The access door in a machine fence is watched by a coded safety switch with a 30 N holding magnet. Its bracket reaches out over the door from the latch-side post. Distances are from that post's face, along the closed door.

- The post is 40 mm square tube; the bracket is welded to it.
- The switch body, 30 mm wide and 110 mm long, stands on top, with two M6 screws on its centre line at 235 and 305 mm.
- Its sensing face must be flush with the bracket's outer edge. The actuator on the door closes to within 1 mm of that face.
- A 6 mm plate on the door's top edge swings in below. The bracket's underside is 10 mm above that edge.
- Screws must go in from above, with no nut below.

Forty a year.

A 1 mm gap at the switch calls for a stiff bracket, and the plate passing underneath leaves no room for nuts. Solid flat bar answers both: 40 × 12 mm in S235, laid flat, with the M6 threads cut straight through its 12 mm.

Laid flat, the bar is 40 mm deep in the direction of the magnet's pull. At 270 mm reach, 30 N bends it by about 0.015 mm, far less than the gap. The door's plate clears the underside by 4 mm.

The bar is 330 mm long, which covers the switch body and 5 mm beyond. The two holes lie 5 mm off the bar's centre line, so the 30 mm body ends flush with the outer edge. The square-sawn end fits the post's full width for welding.

CAD program (CadQuery, mm):

```python
"""Latch bar.

The origin is the bar's middle. z runs toward the post, whose face is at z = 165; y is up, and x points to the outer edge.
"""

import cadquery as cq

PLATE = 12
GUARD_FOOT = (40, PLATE)
LATCH_BAR = 330
INTERLOCK = (30, 110, 35)
INTERLOCK_SCREWS = (70, 140)
INTERLOCK_SCREW_D = 6
INTERLOCK_SHIFT = (GUARD_FOOT[0] - INTERLOCK[0]) / 2  # its sensing face is flush with the latch bar's outer edge

LATCH_BAR_HOLES = [(INTERLOCK_SHIFT, -y) for y in INTERLOCK_SCREWS]

w, h = GUARD_FOOT
holes = (
    cq.Workplane("XZ")
    .pushPoints(LATCH_BAR_HOLES)
    .circle(INTERLOCK_SCREW_D / 2)
    .extrude(h, both=True)
)

result = cq.Workplane("XY").box(w, h, LATCH_BAR).cut(holes)
```
